The flap of a moulded glider is moved by a flat pushrod. This part is fixed inside the flap and takes the rod's force. 3,000 a year.

Use the hinge line as datum. The glider's hinge wire, 1 mm across, runs through the part along that line. The rod's pin, 1 × 8 mm and knurled to 1.08 mm over 1.4 mm at one end, is parallel to it and 6.5 mm straight below at neutral. The rod's end is 4.3 mm wide, with an eye of 1.3 mm radius. The flap swings about 47° each way.

Room: the wing's lower skin lies 8.5 mm below the hinge line. Behind the hinge, the flap's inner skin runs level about 2 mm above it, with 12 mm of length free for the part.

In a stall the rod pushes or pulls with up to 204 N. Wing air reaches 45 °C and can be damp.

The rod's end needs support on both sides, so this is a fork under a flat foot, moulded in one piece of PA6-GF30.

The fork's slot is 4.5 mm and each cheek is 1.8 mm thick at its root, a little less at the tip because of the mould's draft. There the pin bears on the cheeks at about 204 / (2 × 1.7 × 1) = 60 MPa. The tips have a radius of 1.6 mm, so they reach 8.1 mm below the hinge and clear the skin by 0.4 mm. The cheeks widen toward the foot as gussets, 5.5 mm back from the hinge, to carry the rod's pull into it.

The foot is 1.4 mm thick, reaches 9 mm behind the hinge and is bonded to the flap's skin. Resin fills two 1.6 mm holes and keys it. The hinge bore is 1.02 mm and runs the full 8.1 mm width, with solid plastic between the cheeks. Both bores are cored small and reamed; a countersink starts the pin, whose knurl is pressed into that cheek last and holds it there.

CAD program (FreeCAD, mm):

```python
"""Flap horn."""

import math

import FreeCAD as App
import Part
from FreeCAD import Vector

CASE_EDGE_R = 0.8
LEAD_IN = 0.08
DRAFT = 0.5
CHEEK = 1.8
SLOT = 4.5
LINK_PIN_D = 1
FLAP_ARM, FLAP_TIP_R, KNUCKLE_HALF, FOOT_TO, FOOT_THICK, GUSSET_TO = 6.5, 1.6, 1.8, 9, 1.4, 5.5
HINGE_HOLE_D, KEY_HOLE_D, KEY_HOLES_AT = 1.02, 1.6, (3.8, 6.8)  # for the flap's 1 mm hinge wire, and for the resin
FORK_WIDE = SLOT + 2 * CHEEK


def prism(points, along):
    """The closed polygon through the points, extruded"""
    return Part.Face(Part.makePolygon(points + points[:1])).extrude(along)


def flap_horn_blank():
    """A fork under a foot that is bonded into the flap, whose hinge line is the z axis"""
    z = -FORK_WIDE / 2
    tip = [Vector(FLAP_TIP_R * math.cos(math.radians(a)), -FLAP_ARM + FLAP_TIP_R * math.sin(math.radians(a)), z)
           for a in (182, 254, 326)]
    sides = Part.makePolygon([tip[2], Vector(GUSSET_TO, 0, z), Vector(FOOT_TO, 0, z), Vector(FOOT_TO, FOOT_THICK, z),
                              Vector(-KNUCKLE_HALF, FOOT_THICK, z), Vector(-KNUCKLE_HALF, 0, z), tip[0]])
    outline = Part.Wire([Part.Arc(*tip).toShape()] + sides.Edges)
    horn = Part.Face(outline).extrude(Vector(0, 0, FORK_WIDE))
    top_corners = [e for e in horn.Edges
                   if abs(e.CenterOfMass.y - FOOT_THICK) < 1e-4 and abs(e.CenterOfMass.z) < 1e-4]
    horn = horn.makeFillet(CASE_EDGE_R, top_corners)

    # The slot widens away from the foot, and the cheeks' outer faces lean in
    deep = 2 * FLAP_ARM
    lean = deep * math.tan(math.radians(DRAFT))
    across = Vector(2 * FOOT_TO, 0, 0)
    slot = prism([Vector(x, y, -FORK_WIDE / 2) for x, y in (
        (-FOOT_TO, -FOOT_THICK), (KNUCKLE_HALF - FOOT_THICK / 2, -FOOT_THICK), (KNUCKLE_HALF, 0), (FOOT_TO, 0),
        (FOOT_TO, -deep), (-FOOT_TO, -deep))], Vector(0, 0, FORK_WIDE))
    slot = slot.common(prism([Vector(-FOOT_TO, 0, -SLOT / 2), Vector(-FOOT_TO, 0, SLOT / 2),
                              Vector(-FOOT_TO, -deep, SLOT / 2 + lean), Vector(-FOOT_TO, -deep, -SLOT / 2 - lean)], across))
    horn = horn.cut(slot)
    for side in (-FORK_WIDE / 2, FORK_WIDE / 2):
        horn = horn.cut(prism([Vector(-FOOT_TO, 0, side), Vector(-FOOT_TO, -deep, side),
                               Vector(-FOOT_TO, -deep, side - math.copysign(lean, side))], across))

    for x in KEY_HOLES_AT:
        horn = horn.cut(Part.makeCylinder(KEY_HOLE_D / 2, 3 * FOOT_THICK, Vector(x, -FOOT_THICK, 0), Vector(0, 1, 0)))
    return horn


horn = flap_horn_blank()
horn = horn.cut(Part.makeCylinder(HINGE_HOLE_D / 2, 2 * FORK_WIDE, Vector(0, 0, -FORK_WIDE)))
horn = horn.cut(Part.makeCylinder(LINK_PIN_D / 2, 2 * FORK_WIDE, Vector(0, -FLAP_ARM, -FORK_WIDE)))
sink_r = LINK_PIN_D / 2 + 2 * LEAD_IN
horn = horn.cut(Part.makeCone(sink_r, 0, sink_r, Vector(0, -FLAP_ARM, FORK_WIDE / 2), Vector(0, 0, -1)))

result = horn.removeSplitter()
Part.show(result)
```
